Four suction cups lift cartons at the end of a small robot arm. This plate holds them in one plane.

Origin under the wrist, x forward, y across the arm:

- Cups: M5 studs at (±18.5, −30) and (±18.5, 32), nuts above. Below, each has a 10 mm hexagon 9 mm high, with air fittings along x; the lips hang 27.5 mm under the plate.
- Bracket on top, covering x ±13 from y = −37.5 to 2: four M3 at (±7, −26) and (±7, −3).
- Load: a 0.5 kg carton, possibly gripped off-centre. A student may also drive the far pair of cups into the bench with 60 N.
- The part rides at the arm's tip, so grams count.
- 300 a year, indoors.

The far cups stand 30 mm beyond the bracket, so the plate is a short cantilever there. Flat 2 mm sheet would survive the 60 N but would flex, and the four lips would leave their common plane. I fold a rib down along each side instead of going thicker. The rib reaches 7 mm below the sheet and makes the strips beside the window more than twenty times as stiff at the bracket's end, where they bend most, for a few grams.

The ribs stop 12 mm short of the cup axes, so the air fittings and hoses pass their ends, and they stay well above the lips. An 18 x 24 mm window between them takes out metal that does little.

The near pair of M3 holes lies only 4 mm from the axis of the 5 mm hose that joins the near cups, 4.5 mm under the sheet. Cap heads there, 5.5 mm across and 3 mm high, would press about 0.3 mm into the hose. So I give those two screws button heads below, 1.65 mm high, which clear it by over 1 mm. They take a 2 mm key; the other two M3 screws keep cap heads.

The sheet is 5052-H32, laser-cut, and covers 49 x 74 mm once folded. Both folds have an inside radius of one thickness, with the edge cut back at their ends so the bend doesn't tear into the cup corners.

The part in FreeCAD (millimetres):

```python
"""Cup carrier."""

import math
import FreeCAD as App
import Part
from FreeCAD import Vector


def both_sides(points):
    """The points and their mirror images across the y axis."""
    return [*points, *[(-x, *rest) for x, *rest in reversed(points)]]


CLEAR = {2: 2.4, 3: 3.4, 4: 4.5, 5: 5.5}
CUP_CARRIER_T = 2
TOOL_BOLTS = both_sides([(7, -26), (7, -3)])  # on the carrier: x forward, y to the far side
CUP_X, CUP_Y = 18.5, (-30, 32)
CUPS = both_sides([(CUP_X, CUP_Y[0]), (CUP_X, CUP_Y[1])])


def outline(points, radius=0):
    """A right-angled polygon with rounded corners; a third number is that corner's own radius."""
    corners = [Vector(p[0], p[1], 0) for p in points]
    bends = []
    for i, p in enumerate(corners):
        r = points[i][2] if len(points[i]) > 2 else radius
        back = (corners[i - 1] - p).normalize()
        ahead = (corners[(i + 1) % len(corners)] - p).normalize()
        middle = p + (back + ahead) * (r * (1 - math.sqrt(0.5)))
        bends.append((r, p + back * r, middle, p + ahead * r))
    edges = []
    for i, (r, start, middle, end) in enumerate(bends):
        edges.append(Part.LineSegment(bends[i - 1][3], start).toShape())
        if r:
            edges.append(Part.Arc(start, middle, end).toShape())
    return Part.Face(Part.Wire(edges))


def fold(a, b, t, leg):
    """Folds a flange down on the edge a-b, parallel to y, of a sheet t thick on the XY plane, with the metal to the right of a-b.
    The inside radius is t. leg: its length past the bend."""
    (x, y), length = a, a[1] - b[1]
    section = Part.Face(Part.makePolygon([
        Vector(x, y, 0), Vector(x, b[1], 0), Vector(x, b[1], t), Vector(x, y, t), Vector(x, y, 0)]))
    bend = section.revolve(Vector(x, y, -t), Vector(0, 1, 0), 90)
    # the flange's plane: x from a to b, y away from the bend
    flange = outline([(0, 0), (length, 0), (length, leg, 1.5), (0, leg, 1.5)])
    flange.Placement = App.Placement(
        Vector(x + t, y, -t),
        App.Rotation(Vector(0, -1, 0), Vector(0, 0, -1), Vector(1, 0, 0), "XYZ"))
    return bend.fuse(flange.extrude(Vector(t, 0, 0)))


def drill(points, d, depth):
    """Plain holes from the XY plane along z."""
    return [Part.makeCylinder(d / 2, depth, Vector(x, y, 0)) for x, y in points]


(near, far), root = CUP_Y, 20
rib = [(root, far - 12), (root, near + 12)]

sheet = outline(both_sides([
    (CUP_X + 6, near - 6, 3), (CUP_X + 6, near + 9, 1.5), (root - 2, near + 9, 1), (root - 2, near + 12, 1), rib[1], rib[0],
    (root - 2, far - 12, 1), (root - 2, far - 9, 1), (CUP_X + 6, far - 9, 1.5), (CUP_X + 6, far + 6, 3)]))
part = sheet.extrude(Vector(0, 0, CUP_CARRIER_T))

window = outline([(-9, 6), (9, 6), (9, 30), (-9, 30)], 4).extrude(Vector(0, 0, CUP_CARRIER_T))
holes = drill(CUPS, CLEAR[5], CUP_CARRIER_T)
holes += drill(TOOL_BOLTS, CLEAR[3], CUP_CARRIER_T)  # the near two take button heads below, clear of the hose
part = part.cut([window, *holes])

flange = fold(*rib, CUP_CARRIER_T, 5)
part = part.fuse([flange, flange.mirror(Vector(0, 0, 0), Vector(1, 0, 0))])

result = part.removeSplitter()
Part.show(result)
```
